- Takes a motor's torque into a planetary stage: 55 N m at peak, 3,000 rpm.
- Datum: the planets' front plane; distances run toward the motor.
- Three planets, 22 wide from the datum: 48 teeth, module 1.25, 20°, shift -0.4, centres on a 37.5 radius. The ratio needs 12 teeth here.
- Ball bearing 35 x 72 x 17 from 54 to 71; it locates the shaft.
- Seal 40 x 62 x 7 from 74 to 81, then a 50 mm throat that ends at 85.
- Motor shaft: plain, 32.01 diameter, its end at 94. It must be released and gripped from outside, through two parallel 10 mm holes at 124, 24 to each side of the axis.
- Room beyond 89: 72 diameter, up to 148.
- 30 a year.

Gear, journal and motor clamp in one piece need no joint between them. It is turned from 16MnCr5 and hobbed; the teeth and seal track are case-hardened, and the clamp stays soft enough to flex.

Twelve teeth would be undercut, so they are shifted by +0.4. Behind them the shaft narrows to 12.5, just below the 12.9 root, to let the hob run out. This neck is the weakest section: 16 x 55,000 / (π x 12.5³) = 143 MPa. A sharp corner where it meets the 35 mm journal would at least double that: 2 x 143 = 286 MPa at each reversal at peak torque, where the steel bears about 250 for long. So this corner has a 2 mm radius, which brings the stress down to about 1.35 x 143 = 193 MPa and stays clear of the hob.

The journal is 35, with a circlip on one side of the bearing and the 40 mm seal track as shoulder on the other. The hub is bored 32.03 and slit 34 deep. Two M8 screws in its 66 mm collar grip the motor shaft: 2 x 15 kN x 0.12 x 32 mm = 115 N m. Their heads lie in open notches, and a flat on the far side of the collar balances these.

CAD program (CadQuery, mm):

```python
"""Sun shaft. Sun gear, input shaft and the slit hub that clamps the motor's shaft."""

import math
import cadquery as cq

CLEARANCE = {3: 3.4, 4: 4.5, 5: 5.5, 6: 6.6, 8: 9, 10: 11, 12: 13.5, 16: 18, 20: 22}
LEAD_IN = 0.5
PUSH = 0.02  # off a shaft end
TIGHT = 0.01
INPUT_BEARING = (35, 72, 17)  # 6207
INPUT_SEAL = (40, 62, 7)
SHIM = (20, 28, 1)  # DIN 988
SUN_CLIP = (33, 1.6, 1.5, 3.9, 5.6)
HOUSING_W = 80
ADAPTER_L = 78
SPACER_L = 42
FLANGE_L = 45
RING_L = 83
ADAPTER_X = HOUSING_W / 2
SPACER_X = ADAPTER_X + ADAPTER_L
FLANGE_X = SPACER_X + SPACER_L
RING_X = FLANGE_X + FLANGE_L
INPUT_X = RING_X + RING_L
COUPLING_X = 52
HUB_L = 41
JAW_GAP = 22
COUPLING_END = COUPLING_X + 2 * HUB_L + JAW_GAP
MODULE = 1.25
SUN_TEETH = 12
SHIFT = 0.4
BACKLASH = 0.08
SUN_FORM = dict(module=MODULE, teeth=SUN_TEETH, shift=SHIFT, backlash=BACKLASH, pressure_angle=20)
SUN_D = MODULE * (SUN_TEETH + 2 + 2 * SHIFT)
BOSS_END = 80
CARRIER_X = COUPLING_END - HUB_L
CARRIER_T = 17
CARRIER_SHOULDER = 2
CARRIER_JOURNAL = FLANGE_X + BOSS_END - CARRIER_X
CARRIER_L = CARRIER_JOURNAL + CARRIER_SHOULDER + CARRIER_T
GEAR_X = CARRIER_X + CARRIER_L + SHIM[2]
INPUT_BEARING_Z = 26
SUN_FACE, SUN_RUN_OUT, SUN_NECK_D, SUN_NECK_END, SUN_HUB_D, SUN_HUB_AT = 23, 5, 12.5, 48, 44, 84
SUN_NECK_R = 2  # where the neck meets the journal; a sharp corner would double the stress
COLLAR_D, COLLAR_AT, SUN_L, SUN_BORE_DEPTH, SUN_SLIT, SUN_SLIT_DEPTH = 66, 112, 136, 44, 2, 34
COLLAR_SCREWS, COLLAR_SEAT, COLLAR_NOTCH, COLLAR_SCREW_Z = (-24, 24), 9, 16, (COLLAR_AT + SUN_L) / 2
COLLAR_FLAT = 29.5  # from the axis; it balances the notches on the other side
SUN_BEARING_Z = INPUT_X + INPUT_BEARING_Z - GEAR_X
MOTOR_SHAFT_D = 32


def chamfered(corners):
    """The (diameter, z) points of a round outline, with its chamfers."""
    points = []
    for k, (d, z, *size) in enumerate(corners):
        for other in (corners[k - 1], corners[(k + 1) % len(corners)]) if size else ():
            share = size[0] / math.hypot((other[0] - d) / 2, other[1] - z)
            points.append((d + (other[0] - d) * share, z + (other[1] - z) * share))
        points += [] if size else [(d, z)]
    return points


def half_tooth(form, r):
    """Half the angle that an involute tooth takes at the radius r."""
    m, z, a = form["module"], form["teeth"], math.radians(form["pressure_angle"])
    b = math.acos(min(1, m * z / 2 * math.cos(a) / r))
    return (math.pi / 2 + 2 * form["shift"] * math.tan(a) - form["backlash"] / m) / z + math.tan(a) - a - math.tan(b) + b


def tooth_gaps(form, outside, length):
    """All gaps of a wheel, with a tooth on +x."""
    m, teeth = form["module"], form["teeth"]
    low = m * (teeth / 2 - 1.25 + form["shift"])
    high = outside / 2 + 0.05
    base = max(low, m * teeth / 2 * math.cos(math.radians(form["pressure_angle"])))
    middle = (base + high) / 2

    def flank(r, side):
        a = side * (math.pi / teeth - half_tooth(form, r))
        return r * math.cos(a), r * math.sin(a)

    outline = cq.Workplane("XY").moveTo(*flank(low, -1))
    if base > low:
        outline = outline.lineTo(*flank(base, -1))
    outline = (
        outline.threePointArc(flank(middle, -1), flank(high, -1))
        .threePointArc((high, 0), flank(high, 1))
        .threePointArc(flank(middle, 1), flank(base, 1))
    )
    if base > low:
        outline = outline.lineTo(*flank(low, 1))
    gap = outline.threePointArc((low, 0), flank(low, -1)).close().extrude(length).val()
    return (
        cq.Workplane("XY")
        .polarArray(0, 180 / teeth, 360, teeth)
        .eachpoint(lambda loc: gap.moved(loc))
    )


SUN_JOURNAL_D, SUN_SHOULDER = INPUT_BEARING[0] + TIGHT, SUN_BEARING_Z + INPUT_BEARING[2]
SUN_BORE_D = MOTOR_SHAFT_D + TIGHT + PUSH
SUN_SHAFT = [(0, 0), (SUN_D, 0, LEAD_IN), (SUN_D, SUN_FACE), (SUN_NECK_D, SUN_FACE + SUN_RUN_OUT), (SUN_NECK_D, SUN_NECK_END), (SUN_JOURNAL_D, SUN_NECK_END, 1), (SUN_JOURNAL_D, SUN_SHOULDER),
             (INPUT_SEAL[0], SUN_SHOULDER, LEAD_IN), (INPUT_SEAL[0], SUN_HUB_AT), (SUN_HUB_D, SUN_HUB_AT, LEAD_IN), (SUN_HUB_D, COLLAR_AT), (COLLAR_D, COLLAR_AT, 1), (COLLAR_D, SUN_L, 1),
             (SUN_BORE_D, SUN_L, 1), (SUN_BORE_D, SUN_L - SUN_BORE_DEPTH), (0, SUN_L - SUN_BORE_DEPTH)]

sun = (
    cq.Workplane("XZ")
    .polyline([(d / 2, z) for d, z in chamfered(SUN_SHAFT)])
    .close()
    .revolve(360, (0, 0, 0), (0, 1, 0))
)
sun = (
    sun.edges("%CIRCLE")
    .filter(lambda e: abs(e.radius() - SUN_NECK_D / 2) < 1e-3 and abs(e.Center().z - SUN_NECK_END) < 1e-3)
    .fillet(SUN_NECK_R)
)
sun = sun.cut(tooth_gaps(SUN_FORM, SUN_D, SUN_FACE + SUN_RUN_OUT))

clip_groove = (
    cq.Workplane("XY", origin=(0, 0, SUN_BEARING_Z - SUN_CLIP[1]))
    .circle(COLLAR_D / 2)
    .circle(SUN_CLIP[0] / 2)
    .extrude(SUN_CLIP[1])
)
slit = cq.Workplane("XY", origin=(0, 0, SUN_L)).rect(SUN_SLIT, COLLAR_D + 2).extrude(-SUN_SLIT_DEPTH)
sun = sun.cut(clip_groove).cut(slit)

screws = [(y, COLLAR_SCREW_Z) for y in COLLAR_SCREWS]
notches = (  # the heads lie in open notches
    cq.Workplane("YZ", origin=(COLLAR_SEAT, 0, 0))
    .pushPoints([(1.5 * y, COLLAR_SCREW_Z) for y in COLLAR_SCREWS])
    .slot2D(COLLAR_SCREWS[1] + COLLAR_NOTCH, COLLAR_NOTCH)
    .extrude(COLLAR_D / 2)
)
clearance_holes = cq.Workplane("YZ").pushPoints(screws).circle(CLEARANCE[8] / 2).extrude(COLLAR_D / 2)
thread_holes = cq.Workplane("YZ").pushPoints(screws).circle(8 / 2).extrude(COLLAR_D / 2, both=True)
sun = sun.cut(notches).cut(clearance_holes).cut(thread_holes)

flat = (
    cq.Workplane("YZ", origin=(-COLLAR_FLAT, 0, COLLAR_SCREW_Z))
    .rect(COLLAR_D, COLLAR_D)
    .extrude(-COLLAR_D)
)
result = sun.cut(flat)
```
